This is the fixed axle of a barrow's hub motor wheel; 5,000 a year. Heights are in mm from the wheel's middle.

- Fork plates: ±79 to ±85, slots 10.2 wide, a 4 mm keyed washer on each side, M14 x 1.5 nuts on 3 mm spring washers at 50 N m
- Wheel bearing: 17 bore, +55 to +65
- Shaft seal, its lip turning on the axle: for a 17 shaft, +67 to +71
- Stator hub: 17 bore, 5 mm key, +22 to +37
- Rotor bearings: 15 bore, +12.5 to +21.5 and -1.5 to +7.5, a 0.5 mm shim above, a circlip below
- Sun gear turning round the axle: 15.5 bore, -32.5 to -3.5
- Carrier sleeve: 15 bore, flats 10.04 apart, -75 to -34.5; its end stops the lower washer

A 6.5 mm cable enters at the top, and its wires come out between stator and wheel bearing. On the vehicle it leaves the end sideways. The wheel loads the axle with 1,194 N at +60 and 1,256 N at -57. The carrier twists it with 96 N m, the stator with 16 N m the other way.

Everything hangs on this bar, so I turn it from quenched and tempered 42CrMo4 and grind the seats and the seal's track. With the fork at ±82 it bends with up to 31 N m; the 14.3 mm circlip groove, at 29 N m, sees 101 MPa.

A 22 mm collar from +37 to +55 stops the stator on one side and the wheel bearing on the other. It also leaves metal round the wire window, 7.2 wide and 13 long.

The cable bore is 7 mm and ends at +61.5, where a 6.9 mm hole slants out at 30° to the window, so no wire turns a square corner. This hole also nicks the rim of the collar's lower face, 4 wide and 0.8 deep, which the stator's stop can spare. Through the flatted thread about 67 mm² remains; the nut's 18 kN makes 267 MPa there.

Flats 10 mm apart serve fork, washers and carrier. The lower end has a 2.5 mm chamfer to lead them on. A notch 7 mm deep in the top end lets the cable leave sideways. The cable bends there over a wall only 1.5 mm thick, and sharp edges would cut into its jacket. So I round the notch by 0.5 mm where it meets the flat, and shape the bore's side of the wall to the bent cable, with 0.5 mm at its tightest. The two upright edges inside, which the cable passes 0.1 mm clear of, are broken with a hand deburring tool.

The part in build123d (millimetres):

```python
"""Axle."""

import math
from build123d import *

UP = (Align.CENTER, Align.CENTER, Align.MIN)
DOWN = (Align.CENTER, Align.CENTER, Align.MAX)
LEAD, SMALL_LEAD = 0.5, 0.3  # lead-in chamfers of seats and spigots
SLIP = 0.02  # play of a locating spigot or hub
COVER_BEARING = (17, 35, 10, 22.8)  # 6003: bore, outside, width, inner ring's shoulder
ROTOR_BEARING = (15, 32, 9, 20.4)  # 6002
AXLE_CLIP = (14.3, 1, 3.6, 2.2, 1.7, 3.4, 3.3)  # DIN 471 15: groove, thickness, lug, back, plier hole, lug width, gap
CLIP_PLAY = 0.1
SHIM = (15, 21, 0.5)
KEY_W = 5
KEY_SUNK = 3
KEYWAY_W = KEY_W - 0.02  # P9 in the axle
STATOR_KEY_L = 12
THREAD_D = 14
FLATS = 10
SHOULDER_Z = 75  # 150 between the shoulders; each end of the fork lies between two keyed washers
NECK_ROUND = 0.5
AXLE_TOP = 127  # 21 above the tightened nut, which leaves room for the cable's notch
AXLE_END, END_LEAD = -109, 2.5  # the chamfer leads carrier and washers onto the flats
UPPER_D, LOWER_D = COVER_BEARING[0], ROTOR_BEARING[0]
COLLAR_D, COLLAR_Z = 22, (37, 55)
STEP_Z = 22  # the stator's seat ends here
WIRE_BORE, WIRE_BORE_L, WIRE_MOUTH = 7, 65.5, 7.8  # from the end to under the wheel bearing
KNEE_Z, WIRE_SLANT, SLANT_D, SLANT_PAST = AXLE_TOP - WIRE_BORE_L, 30, 6.9, 1.5  # there a slanted hole from the window meets it, and runs on to leave no ridge
WINDOW_Z, WINDOW_W, WINDOW_FLOOR = (38.5, 51.5), 7.2, 1
END_NOTCH = 7  # on the vehicle, the cable is laid sideways into this notch
CABLE_D, NOTCH_ROUND = 6.5, 0.5  # sharp edges would cut into the cable's jacket
RUN_OUT = 0.02  # the rounding cuts stay this far off the faces they run out on
CARRIER_Z = -34.5
CARRIER_BORE = LOWER_D
GUIDE_D = CARRIER_BORE - 2 * SLIP  # the axle in the sleeve, which slides on by hand while the planets find their mesh
SPACER_H = 5
UPPER_ROTOR_BEARING_Z = STEP_Z - SHIM[2] - ROTOR_BEARING[2]
LOWER_ROTOR_BEARING_Z = UPPER_ROTOR_BEARING_Z - SPACER_H - ROTOR_BEARING[2]


def outline(points, plane=Plane.XZ):
    """A closed sketch through points; a third number rounds that corner."""
    with BuildSketch(plane) as sketch:
        Polygon(*[p[:2] for p in points], align=None)
        for x, y, *corner in points:
            if corner:
                fillet(sketch.vertices().sort_by_distance((x, y, 0))[0], corner[0])
    return sketch.sketch


def axle_upper():
    """The axle's outline from the cable end to the collar."""
    t, u, c = THREAD_D / 2, UPPER_D / 2, COLLAR_D / 2
    return [(t - 1, AXLE_TOP), (t, AXLE_TOP - 1), (t, SHOULDER_Z, NECK_ROUND), (u - SMALL_LEAD, SHOULDER_Z), (u, SHOULDER_Z - 1), (u, COLLAR_Z[1]), (c, COLLAR_Z[1])]


def axle_lower():
    """The axle's outline from the far end to the collar."""
    t, g, w, u, c = THREAD_D / 2, GUIDE_D / 2, LOWER_D / 2, UPPER_D / 2, COLLAR_D / 2
    return [(t - END_LEAD, AXLE_END), (t, AXLE_END + END_LEAD), (t, -SHOULDER_Z), (g, 2 - SHOULDER_Z), (g, CARRIER_Z), (w, CARRIER_Z + LEAD), (w, STEP_Z),
            (u - SMALL_LEAD, STEP_Z), (u, STEP_Z + 0.8), (u, COLLAR_Z[0]), (c, COLLAR_Z[0])]


AXLE_GROOVE_Z = LOWER_ROTOR_BEARING_Z - AXLE_CLIP[1] - CLIP_PLAY  # its lower edge
KEY_Z = (STEP_Z + COLLAR_Z[0]) / 2
FLAT_ENDS = (SHOULDER_Z, CARRIER_Z)
CABLE_SLOTS = [(sum(WINDOW_Z) / 2, WINDOW_Z[1] - WINDOW_Z[0]), (AXLE_TOP, 2 * END_NOTCH)]  # middle, length
SLANT = Plane((0, 0, KNEE_Z), (0, 1, 0), Vector(0, 0, -1).rotate(Axis.Y, -WIRE_SLANT))  # from the knee out through the window

r = WIRE_BORE / 2
with BuildPart() as notch_lip:  # rounds the notch's edge on the flat
    with BuildSketch(Plane.YZ.offset(FLATS / 2 - 2 * NOTCH_ROUND)):
        with Locations((0, AXLE_TOP)):
            SlotOverall(2 * (END_NOTCH - RUN_OUT), WINDOW_W - 2 * RUN_OUT, rotation=90)
    extrude(amount=FLATS)
    with Locations((FLATS / 2 + RUN_OUT, 0, AXLE_TOP)):
        Box(2 * FLATS, COLLAR_D, 2 * COLLAR_D, align=(Align.MIN, Align.CENTER, Align.CENTER))
    fillet(notch_lip.faces().filter_by(Plane.YZ).sort_by(Axis.X)[1].inner_wires()[0].edges(), NOTCH_ROUND)

bend_z = AXLE_TOP - END_NOTCH + RUN_OUT - NOTCH_ROUND  # centre of the cable's bend over the notch's wall
with BuildPart() as axle:
    revolve(outline([(0, AXLE_TOP), *axle_upper(), *axle_lower()[::-1], (0, AXLE_END)]), Axis.Z)
    with BuildSketch(Plane.XZ):
        with Locations((AXLE_CLIP[0] / 2, AXLE_GROOVE_Z)):
            Rectangle(1, AXLE_CLIP[1] + CLIP_PLAY, align=Align.MIN)
    revolve(axis=Axis.Z, mode=Mode.SUBTRACT)
    for z, way in zip(FLAT_ENDS, (UP, DOWN)):
        with Locations(*[(side * FLATS, 0, z) for side in (-1, 1)]):
            Box(FLATS, COLLAR_D, AXLE_TOP, align=way, mode=Mode.SUBTRACT)
    with BuildSketch(Plane.YZ.offset(UPPER_D / 2 - KEY_SUNK)):
        with Locations((0, KEY_Z)):
            SlotOverall(STATOR_KEY_L, KEYWAY_W, rotation=90)
    extrude(amount=KEY_W, mode=Mode.SUBTRACT)
    revolve(outline([(0, AXLE_TOP), (WIRE_MOUTH / 2, AXLE_TOP), (r, AXLE_TOP - (WIRE_MOUTH / 2 - r) / math.tan(math.radians(30))), (r, KNEE_Z), (0, KNEE_Z - 0.6 * r)]), Axis.Z, mode=Mode.SUBTRACT)
    with BuildSketch(Plane.YZ.offset(WINDOW_FLOOR)):
        for z, length in CABLE_SLOTS:
            with Locations((0, z)):
                SlotOverall(length, WINDOW_W, rotation=90)
    extrude(amount=COLLAR_D, mode=Mode.SUBTRACT)
    add(notch_lip.part, mode=Mode.SUBTRACT)
    with BuildSketch(Plane.XY.offset(bend_z)):  # the bent cable's own shape rounds the wall toward the bore
        with Locations((r - RUN_OUT - CABLE_D / 2, 0)):
            Circle(CABLE_D / 2)
    revolve(axis=Axis((r - RUN_OUT + NOTCH_ROUND, 0, bend_z), (0, 1, 0)), revolution_arc=90, mode=Mode.SUBTRACT)
    with Locations(SLANT.offset(-SLANT_PAST)):
        Cylinder(SLANT_D / 2, 2 * COLLAR_D, align=UP, mode=Mode.SUBTRACT)
        Cone(0, SLANT_D / 2, 0.3 * SLANT_D, align=DOWN, mode=Mode.SUBTRACT)

result = axle.part
```
